A floor robot looks for stairs with infrared sensors. Each has a lamp cell and a receiver cell side by side in a black holder, and each cell needs its own cover. Six covers per robot make 1,200,000 a year.

Datum: the middle of the wall between the cells, on the holder's lower face.

- The cell's mouth is 10.1 x 4.7 mm, centred 6.1 mm from the datum.
- The holder's face ends 12.2 mm from the datum and is 6.9 mm wide.
- The wall between the cells is 1.1 mm thick and stands 1.2 mm below that face.
- Pass infrared. No light may cross from lamp to receiver inside the covers.
- Keep out dust and splashes, and wipe clean from below.
- It must find its own place when it is glued by hand.

Light that crept sideways through one shared pane would blind the receiver, so each cell gets a separate pane. It is 1.2 mm thick, exactly as far as the dividing wall stands out. The wall therefore reaches the outer surface and parts the two panes.

Infrared-clear PC is tough enough for a face that is wiped and knocked, and moulding suits 1.2 million small pieces.

The pane measures 11.65 x 6.9 mm with 1 mm corners. It leaves 0.05 mm to the wall and covers the holder's rim.

On its inner side a spigot of 9.25 x 4.5 mm, 0.6 mm high, drops into the cell's mouth. Its 20° flanks lead it in. With under 0.1 mm of gap at each long side it places the pane, and the 1.2 mm border around it takes the glue. Beside the dividing wall only about 0.5 mm of that border rests on the holder, so the bead must be narrow there.

The part in CadQuery (millimetres):

```python
"""Cliff window. The pane of one cell, with a spigot that finds it.

The origin is the middle of the pane's outer face, and z points up into the cell.
Fitted, it lies 6.425 to the side of the dividing wall's middle and 1.2 below the holder's lower face.
"""

import cadquery as cq

CLIFF_SIZE = (25, 7.4)
SEPTUM = 1.1
PANE_T = 1.2

CLIFF_BODY = (CLIFF_SIZE[0] - 0.4, CLIFF_SIZE[1] - 0.4)
PANE = ((CLIFF_BODY[0] - SEPTUM) / 2 - 0.1, CLIFF_BODY[1] - 0.1)

spigot = cq.Sketch().rect(PANE[0] - 2.4, PANE[1] - 2.4).vertices().fillet(0.5)

window = (
    cq.Workplane("XY")
    .rect(*PANE)
    .extrude(PANE_T)
    .edges("|Z")
    .fillet(1)
    .faces(">Z")
    .workplane(origin=(0, 0, PANE_T))
    .placeSketch(spigot)
    .extrude(0.6, taper=20)
)

result = window
```
